Two of these on the back of a robot vacuum take 24 V at 0.9 A from a dock, 200,000 a year in all. Each sits on an upright flat of the plastic shell, 24 mm wide. Inside the shell, 9.4 mm in from that flat, a 5 mm boss with a 1.7 mm pilot hole faces down. Taking the boss's face as height zero, the flat runs up to 5.5 mm, and the wall above a notch 18.6 mm wide starts at 0.4 mm. The dock's sprung leaf, 8 mm wide and 6 mm high, is centred on the flat at height 1.2 mm and presses with about 1 N. The robot may arrive 5 mm to either side, thousands of times, on damp floors. A supply wire must be joined on inside.

An angle does the whole job: one leg is the face that the leaf touches, the other passes under the shell's wall to the screw. I blank it from 0.4 mm brass, which forms easily and takes solder, bend it on the multi-slide and plate it with 3 µm of nickel against tarnish.

The face is 18 mm wide. An 8 mm leaf can therefore land 5 mm off centre and still bear over its full width. It stands 5.8 mm high overall, just within the flat.

The tail runs 13 mm inward, with a 2.4 mm hole 9.4 mm from the flat for the screw and room beside it for the wire. The bend's inner radius is 0.4 mm, equal to the thickness, so the face lies close to the shell. At 18 × 0.4 mm the section is far more than 0.9 A needs.

CAD program (CadQuery, mm):

```python
"""Charging contact. y = 0 is the shell's flat, and +y points out of the robot; z = 0 is the middle of the tail's thickness, 0.2 mm below the boss's face."""

import cadquery as cq

SMALL_CLEAR = 2.4
CONTACT_W = 18
CONTACT_T = 0.4
CONTACT_Y = 159.9
CONTACT_TAIL = 13
CONTACT_SCREW_Y = 150.5

# its face lies on the shell's flat, and its tail is screwed under the boss
contact = (
    cq.Workplane("YZ")
    .polyline([
        (-CONTACT_TAIL, -CONTACT_T / 2),
        (CONTACT_T, -CONTACT_T / 2),
        (CONTACT_T, 5.6),
        (0, 5.6),
        (0, CONTACT_T / 2),
        (-CONTACT_TAIL, CONTACT_T / 2),
    ])
    .close()
    .extrude(CONTACT_W / 2, both=True)
    .edges(cq.selectors.NearestToPointSelector((0, 0, CONTACT_T / 2)))
    .fillet(CONTACT_T)
    .edges(cq.selectors.NearestToPointSelector((0, CONTACT_T, -CONTACT_T / 2)))
    .fillet(2 * CONTACT_T)
)

screw_hole = (
    cq.Workplane("XY")
    .center(0, CONTACT_SCREW_Y - CONTACT_Y)
    .circle(SMALL_CLEAR / 2)
    .extrude(1, both=True)
)

result = contact.cut(screw_hole)
```
